This is the lower front piece of a simulator cabin's white shell. It keeps light out and looks like an aircraft's nose; a steel frame inside carries the loads. Twelve a year, indoors.

Datum: x = 0 at mid-cabin, y ahead, z up from the flat belly.
- The rear edge butts against the next piece at y = 224.5. Outside half-section there (x, z): (465, 0), (730, 50), (821, 150), (878, 300), (904, 450), (915, 574).
- The upper edge meets the roof at z = 574. Distance from the z axis there: 1,260 dead ahead, 1,232 at 15°, 1,166 at 30°, 1,084 at 45°, 996 at 60°.
- The floor inside, at z = 75, has corners at (±230, 860) and (±480, 660).
- Through the belly pass a 34 mm pad at (280, 340), M6 screws at (±280, 420), and an M16 bolt head with a 30 mm washer at (379, 362).

A doubly curved shell at 12 a year suits formed sheet: one simple tool, and little hand work per piece. I use ABS, 7.94 mm before forming and about 5 mm after it. How far it thins locally has to be tried.

The tool is hollow, so it shapes the outside. Wherever the wall comes out thick or thin, the visible faces still meet the neighbours flush. The sides lean in from the upper edge by at least 0.06, about 3.4°, so the piece leaves the tool. They then round into a flat belly that clears the floor's corners.

The sheet is trimmed square at the rear and upper edges. The holes leave room for the frame to find its own place: 40 mm round the 34 mm pad, 44 mm round the bolt's washer, and 10 mm for each M6 screw. The inside is painted.

CAD program (FreeCAD, mm):

```python
"""Nose tub."""

import math
import FreeCAD as App
import Part
from FreeCAD import Vector

COVER_T = 3.04
BALL_R = 590
CABIN_YAW, SEAT_Y = 40, -90
PLATFORM_CENTRE = (0, SEAT_Y)  # under the pilot, so that the three drives share the load
RAIL_X = 280
REACH = (1260, 1232, 1166, 1084, 996, 944, 937, 980, 1080, 1178, 1132, 1048, 1020)
BELLY = (600, 480, 490)
TUB_FULL = (2.3, 3.3, 2.8)
TUB_LEAN = (0.03, 0.07, 0.06, 0.23, 0.02)
DRAFT = 0.06
BELT_FRONT, BELT_REAR, STEP_FRONT, STEP_REAR = 575, 885, -690, -825
WALL, SEAM = 5, 1.5
TUB_HOLE_D = 10  # up through the belly into the rails
PAD_HOLE_D = 40
BOLT_HOLE_D = 44
DOOR_FRONT = 220


def polar(radius, degrees):
    return radius * math.cos(math.radians(degrees)), radius * math.sin(math.radians(degrees))


def harmonics(table):
    n = len(table) - 1
    half = lambda k: 0.5 if k in (0, n) else 1
    return [sum(2 / n * half(j) * half(k) * v * math.cos(j * k * math.pi / n) for k, v in enumerate(table)) for j in range(n + 1)]


WAVES = [harmonics(table) for table in (REACH, BELLY, TUB_FULL, TUB_LEAN)]


def around(sizes, azimuth):
    """The smooth, symmetric curve through a table that runs from nose (0) to tail (180), from the table's harmonics."""
    angle = math.radians(azimuth)
    return sum(size * math.cos(j * angle) for j, size in enumerate(sizes))


def ease(u):
    u = min(max(u, 0), 1)
    return u * u * (3 - 2 * u)


def meridian(azimuth):
    """Reach at the belt, shoulder height, radius of the flat, fullness, lean."""
    reach, flat, full, lean = [around(sizes, azimuth) for sizes in WAVES]
    return reach, BELT_FRONT + (BELT_REAR - BELT_FRONT) * ease((azimuth - 115) / 45), flat, full, lean


def belt(azimuth, reach, soft):
    """Height of the widest line, which steps up at the rear corners."""
    y = reach * math.cos(math.radians(azimuth))
    step = (math.hypot(y - STEP_FRONT, soft) - math.hypot(y - STEP_REAR, soft)) / (STEP_FRONT - STEP_REAR)
    return (BELT_FRONT + BELT_REAR + (BELT_REAR - BELT_FRONT) * step) / 2


def girth(azimuth, z):
    """Distance of the tub's skin from the cabin's upright axis; the tub runs on past the belt."""
    reach, shoulder, flat, full, lean = meridian(abs(azimuth))
    below = belt(azimuth, reach, 10 + (z - (BELT_FRONT + BELT_REAR) / 2) ** 4 / 3e8) - z
    out = max(shoulder - z, 0)
    fall = DRAFT * below + lean * out * out / (out + 80)
    return flat + (reach - flat - fall) * max(1 - (out / shoulder) ** full, 0) ** (1 / full)


def skin(azimuth, z):
    y, x = polar(girth(azimuth, z), azimuth)
    return Vector(x, y, z)


def steps(first, last, count):
    return [first + (last - first) * k / (count - 1) for k in range(count)]


def spline(points, ways, parameters):
    """The cubic curve through points at given parameters, with the derivatives ways at its two ends."""
    n = len(points)
    gaps = [0, *[b - a for a, b in zip(parameters, parameters[1:])], 0]
    slopes = [ways[0], *[(q - p) * (1 / h) for p, q, h in zip(points, points[1:], gaps[1:])], ways[1]]

    # second derivatives at the points
    bends, ratios, bend, ratio = [], [], Vector(), 0
    for i in range(n):
        pivot = 2 * (gaps[i] + gaps[i + 1]) - gaps[i] * ratio
        bend = ((slopes[i + 1] - slopes[i]) * 6 - bend * gaps[i]) * (1 / pivot)
        ratio = gaps[i + 1] / pivot
        bends.append(bend)
        ratios.append(ratio)
    for i in reversed(range(n - 1)):
        bends[i] = bends[i] - bends[i + 1] * ratios[i]
    bends.append(Vector())

    poles = [points[0]]
    for i in range(n):
        h, k = gaps[i], gaps[i + 1]
        way = slopes[i + 1] - (bends[i] * 2 + bends[i + 1]) * (k / 6)
        poles.append(points[i] + way * ((k - h) / 3) - bends[i] * (h * k / 6))
    poles.append(points[-1])

    curve = Part.BSplineCurve()
    curve.buildFromPolesMultsKnots(poles, [4, *[1] * (n - 2), 4], [float(p) for p in parameters], False, 3)
    return curve.toShape()


def tub_body(depth):
    """The tub as a solid, depth under the skin, from a flat base past the belt."""
    base = BELT_REAR + 120
    side = [*[range(a, a + 21, 5) for a in range(0, 100, 20)], (100, 105, 110, 115), (115, 118, 121, *range(123, 131)), (*range(130, 139), 140, 142, 145), (145, 150, 155, 160), range(160, 181, 5)]
    sectors = [*side, *[[360 - a for a in sector[::-1]] for sector in side[::-1]]]

    def point(azimuth, angle):
        azimuth = (azimuth + 180) % 360 - 180
        full = meridian(abs(azimuth))[3]
        c, s = polar(1, angle)
        return skin(azimuth, base - base * s / (abs(c) ** full + abs(s) ** full) ** (1 / full))

    def sunk(azimuth, angle):
        p = point(azimuth, angle)
        if angle == 90:
            return p + Vector(0, 0, depth)
        along = point(azimuth + 0.05, angle) - point(azimuth - 0.05, angle)
        normal = along.cross(point(azimuth, angle + 0.1) - p).normalize()
        return p - (normal if angle else Vector(normal.x, normal.y, 0)) * depth

    def stretch(sector, angle):
        ways = [sunk(a + 0.5, angle) - sunk(a - 0.5, angle) for a in (sector[0], sector[-1])]
        return spline([sunk(a, angle) for a in sector], ways, list(sector))

    wires = [Part.Wire([stretch(sector, angle) for sector in sectors]) for angle in steps(0, 90, 29)]
    return Part.makeLoft(wires, True, False, False, 8)


# the tub ahead of the doorway, trimmed at the belt
front = DOOR_FRONT + COVER_T + SEAM
top = BELT_FRONT - SEAM / 2
nose = Part.makeBox(2400, 1400 - front, top + 100, Vector(-1200, front, -100))
shell = tub_body(0).common(nose).cut(tub_body(WALL))

# holes for the frame's pad, the tub's screws and the rod end's bolt
ball_x, ball_y = polar(BALL_R, 90 - CABIN_YAW)
belly_holes = [
    (RAIL_X, 340, PAD_HOLE_D),
    (-RAIL_X, 420, TUB_HOLE_D),
    (RAIL_X, 420, TUB_HOLE_D),
    (PLATFORM_CENTRE[0] + ball_x, PLATFORM_CENTRE[1] + ball_y, BOLT_HOLE_D),
]
for x, y, d in belly_holes:
    shell = shell.cut(Part.makeCylinder(d / 2, 160, Vector(x, y, -80)))

result = shell
Part.show(result)
```
